- Purpose: the eye on the back of a saxophone from which it hangs on the player's neck strap.
- Neighbour 1: the body, a thin brass tube with an outside radius of 18.3 mm at this place. It is 0.8 mm thick and must not be pierced.
- Neighbour 2: strap hooks up to 6 mm thick, passed through along the tube.
- Load: 82 N, which is a 2.8 kg instrument with a threefold jerk. It can pull straight out or along the tube.
- The hook rubs in the eye every day, and sweat gets there.
- 3,000 a year.

The tube is thin and can't be pierced, so the pull has to be spread over a soldered plate. Ring and plate are one investment casting in brass CC754S, which leaves no joint between them to fail. It is gated at the plate's edge, away from the eye.

The plate is an oval of 24 × 16 mm, 2 mm thick and curved to the tube's 18.3 mm radius. Pulled straight out, 82 N over 329 mm² is 0.25 MPa. Pulled along the tube it acts 12.5 mm up: 82 × 12.5 / 1,050 mm³ = 1 MPa at the edge, still low for solder. The long side therefore lies along the tube.

The ring is 3.5 mm thick on a 12 mm circle, so 8.5 mm is open for the 6 mm hook. Pulled straight out, it sees 0.32 × 82 × 6 / 4.2 = 37 MPa as a plain ring. Pulled along the tube, it bends at its foot on the plate: 82 × 10.5 / 12.6 mm³ = 68 MPa. Both leave metal to wear.

The model, in FreeCAD:

```python
"""Strap ring. Cast in one with an oval plate that lies on a tube of radius r."""

import FreeCAD as App
import Part
from FreeCAD import Vector

BODY_L, BODY_D, TOP_D = 456, 49, 23.5
TAPER = (BODY_D - TOP_D) / 2 / BODY_L
STRAP_D = 12
STRAP_WIRE = 3.5
STRAP_PLATE = (24, 16, 2)


def radius(z):
    return BODY_D / 2 - TAPER * z


r = round(radius(222), 1)

length, width, t = STRAP_PLATE
tube = Part.makeCylinder(r + t, 2 * length).cut(Part.makeCylinder(r, 2 * length))
tube.Placement = App.Placement(
    Vector(-length, 0, -r), App.Rotation(Vector(0, 1, 0), 90)
)

x, y, z = (length - width) / 2, width / 2, -r / 2
outline = Part.Wire(
    [
        Part.LineSegment(Vector(-x, -y, z), Vector(x, -y, z)).toShape(),
        Part.Arc(
            Vector(x, -y, z), Vector(length / 2, 0, z), Vector(x, y, z)
        ).toShape(),
        Part.LineSegment(Vector(x, y, z), Vector(-x, y, z)).toShape(),
        Part.Arc(
            Vector(-x, y, z), Vector(-length / 2, 0, z), Vector(-x, -y, z)
        ).toShape(),
    ]
)
plate = tube.common(Part.Face(outline).extrude(Vector(0, 0, r)))

ring = Part.makeTorus(
    STRAP_D / 2,
    STRAP_WIRE / 2,
    Vector(0, 0, (STRAP_D + STRAP_WIRE) / 2 + 0.5),
    Vector(1, 0, 0),
)

result = plate.fuse(ring).removeSplitter()
Part.show(result)
```
